The skids of a spraying drone are bare metal tubes. Each end of a skid needs something soft that meets the ground first.

- Skid: 20 mm tube, 504 mm long, with plugged ends.
- The clamp that joins skid and leg ends 82 mm from the skid's middle, so 170 mm of tube is free at each end.
- That clamp reaches 12.5 mm below the skid's axis and should not touch hard ground when the drone is parked. 
- Load on each: 128 N at rest with a full tank, 510 N in a hard landing on one skid.
- It must stay put without tools or glue, and be cheap to replace.
- Mud, stubble, chemicals.
- 800 a year.

A plain foam tube does the job, cut to length from stock, and a crew can push on a new one at the field.

The bore is 19.4 mm, 3% under the skid's 20, so the foam grips by its own stretch. The outside is 33 mm, which holds the clamp's underside 4 mm off the ground. The length of 168 mm uses the free end of the skid and leaves 2 mm at the clamp.

At rest, 128 N over 168 × 20 mm is 0.04 MPa, which a firm closed-cell foam should carry without going flat. A hard landing brings 0.15 MPa. The foam may then squash through those 4 mm and let the clamp touch, so its grade has to be settled by a drop test.

CAD program (CadQuery, mm):

```python
"""Skid sleeve."""

import cadquery as cq

STRETCH = 0.97  # rubber and foam rings are made to this share of what they grip
LEG_D = 20
FOAM_D = 33
FOAM_L = 168

result = (
    cq.Workplane("XY")
    .circle(FOAM_D / 2)
    .circle(LEG_D * STRETCH / 2)
    .extrude(FOAM_L)
)
```
